Gates on a gravity rack turn on a 10 mm steel rod, and this collar joins other pieces to that rod. In one use it is welded to a 5 mm steel flag that stops a bin; the bin pushes along the rod with 30 N, up to 110 mm from its axis. In the other use it holds the leg of a return spring, 2.5 mm wire at 11.5 mm from the axis, whose coils are 25.5 mm across and which pulls with up to 1.8 N m. A 3 x 30 mm slotted pin goes across rod and collar, at right angles to the spring leg's radius. Bins pass 25 mm above the rod's axis. With nine in a set, 900 are needed a year.

One collar serves both uses, which makes a single batch of 900.

It is 30 mm across and 10 mm long. The diameter equals the pin's length, so the pin ends flush. It also covers the spring's 25.5 mm coils, gives the flag a broad foot against the bin's 3.3 N m of tilt, and stays 10 mm under passing bins.

The bore is 10.1 mm, a close slide on the rod, so the pin carries torque and not wobble. At 1.8 N m the hollow pin sees 180 N at each side of the rod, about 40 MPa in shear.

A 3 mm hole at 11.5 mm radius takes the spring's leg, and the pin's hole crosses at mid-length. The welded use asks for S235. The collar is turned from bar and drilled twice. Those for flags are welded on bare and then zinc-plated together with the flag, because zinc under a weld gives off harmful fume and leaves pores; those for springs are plated on their own.

CAD program (CadQuery, mm):

```python
"""Gate collar."""

import cadquery as cq

ROD_D = 10
COLLAR_D = 30
COLLAR_L = 10
CROSS_PIN_D = 3
SPRING_R = 11.5
SPRING_HOLE = 3

collar = (
    cq.Workplane("XY")
    .circle(COLLAR_D / 2)
    .extrude(COLLAR_L)
    .edges("%CIRCLE")
    .chamfer(0.3)
    .faces(">Z")
    .workplane(origin=(0, 0, COLLAR_L))
    .hole(ROD_D + 0.1)
    .pushPoints([(0, -SPRING_R)])
    .hole(SPRING_HOLE)
)

cross_pin = (
    cq.Workplane("YZ", origin=(0, 0, COLLAR_L / 2))
    .circle(CROSS_PIN_D / 2)
    .extrude(COLLAR_D, both=True)
)

result = collar.cut(cross_pin)
```
